A carving column of 59 kg, 1.1 m high with its arm, travels along two horizontal rails on its right side. This part joins the column to the rails' carriages and to the ball screw's nut housing. From the centre of the carriage group, the four carriages sit 41 mm to front and rear and 65 mm up and down; each has M5 threads, 36 mm apart along the rail and 32 mm across, behind a 20 mm spacer. The nut housing has four M5 threads, 24 x 41 mm, about the same centre. The column's backbone plate has its front face 65.5 mm behind the centre, and its sole's underside is 101 mm below. The right edges of both lie 10 mm from the faces of the spacers and the nut housing, which are level. A cover passes 102 mm above. The screw pushes with 600 N, and the blade with 20 N at 1.06 m above the centre. Build 150 a year.

What matters here is squareness: 0.1 mm of error over this plate's 200 mm height becomes 0.55 mm at the top of a 1.1 m column. Strength is easy, since the blade's 20 N at 1.06 m is only 21 N m, or about 130 N a carriage, and the column's weight adds about 145 N to each, its overhang left out.

I use a 10 mm plate of stainless steel 304, 149.5 mm long and 200 mm high, cut by laser and welded to the backbone and the sole. It laps 3 mm over the backbone's edge for the weld. Its blank carries extra stock on the face toward the rails, which is milled off after welding, so that the heat's distortion goes with it.

Twenty counterbored holes take the M5 screws of the carriages and the nut housing. The heads sink 5.5 mm and leave 4.5 mm of plate beneath, so a 30 mm screw passes the spacer and holds 5.5 mm in the carriage.

The model, in build123d:

```python
"""Saddle, as finished. x runs right from the column's left face, y back from its front face, z up from the bench.

The centre of the carriage group lies at y = 95, z = 127; the face toward the rails is at x = 140.
"""

from build123d import *

Y = Vector(0, 1, 0)
Z = Vector(0, 0, 1)
HIGH = (Align.CENTER, Align.CENTER, Align.MAX)
CLEAR = {3: 3.4, 4: 4.5, 5: 5.5, 6: 6.6, 8: 9, 10: 11}
SKIN = 1.5
TRACK_X = 189.5
SCREW_H, SEAT_DEPTH, SPACER_T, CARRIAGE_T = 28.5, 0.5, 20, 10
BLOCK_H = 30
BLOCK_HOLES = (32, 36)
BLOCK_SPAN = 82
BLOCK_TOP = BLOCK_H - SCREW_H - SEAT_DEPTH
CARRIAGE_FACE = BLOCK_TOP + SPACER_T
NUT_BLOCK_L = 40
TRACK_SCREW_Z = 127
TRACK_THREAD = 425
COLUMN_W = 130
COLUMN_D = 170
SPINE_T = 8
SPINE_Y = COLUMN_D - SKIN - SPINE_T
SOLE_Z = 26
SADDLE_Y0 = 14
SADDLE_Z1 = 226


def seat(x, y, z, up=Z, along=None):
    """A place whose z axis points along up."""
    return Location(Plane((x, y, z), x_dir=along, z_dir=up))


def corners(a, b):
    return [(i * a / 2, j * b / 2) for i in (-1, 1) for j in (-1, 1)]


def within(frames, places):
    return [frame * place for frame in frames for place in places]


TRACK_DRIVE = seat(TRACK_X - SCREW_H, TRACK_THREAD, TRACK_SCREW_Z, -Y, Z)
TRACK = dict(frame=TRACK_DRIVE, gauge=130, carriage=330, nut=330, rails=[(5, 410), (5, 410)], blocks=corners(2, 2), thread=TRACK_THREAD, lead=5, nut_l=42, motor=76)


def spacer_seats(axis):
    return [axis["frame"] * seat(side * axis["gauge"] / 2, BLOCK_TOP, axis["carriage"] + k * BLOCK_SPAN / 2, Y, Z) for side, k in axis["blocks"]]


def nut_seat(axis):
    return axis["frame"] * Pos(0, 0, axis["nut"] + NUT_BLOCK_L / 2)


SINK = 5.5  # counterbore for an M5 cap screw
SPACER_SCREWS = [Pos(a, b, SPACER_T + CARRIAGE_T - SINK) for b, a in corners(*BLOCK_HOLES)]
NUT_BLOCK_SCREWS = [seat(a, CARRIAGE_FACE + CARRIAGE_T - SINK, b - NUT_BLOCK_L / 2, Y) for a, b in corners(41, 24)]


def holes(places, d, depth=14, start=0):
    """Round holes that begin start below each place."""
    with Locations(*[place * Pos(0, 0, -start) for place in places]):
        Cylinder(d / 2, depth, align=HIGH, mode=Mode.SUBTRACT)


def counterbores(places, d):
    holes(places, CLEAR[d])
    holes(places, {4: 8, 5: 9.5}[d], 10, -10)


def block(x0, x1, y0, y1, z0, z1, mode=Mode.ADD):
    with Locations((x0, y0, z0)):
        Box(x1 - x0, y1 - y0, z1 - z0, align=Align.MIN, mode=mode)


def carriage_holes(axis):
    counterbores(within(spacer_seats(axis), SPACER_SCREWS) + within([nut_seat(axis)], NUT_BLOCK_SCREWS), 5)


stock = 0

with BuildPart() as plate:
    block(COLUMN_W, COLUMN_W + CARRIAGE_T + stock, SADDLE_Y0, SPINE_Y + 3, SOLE_Z, SADDLE_Z1)
    carriage_holes(TRACK)

result = plate.part
```
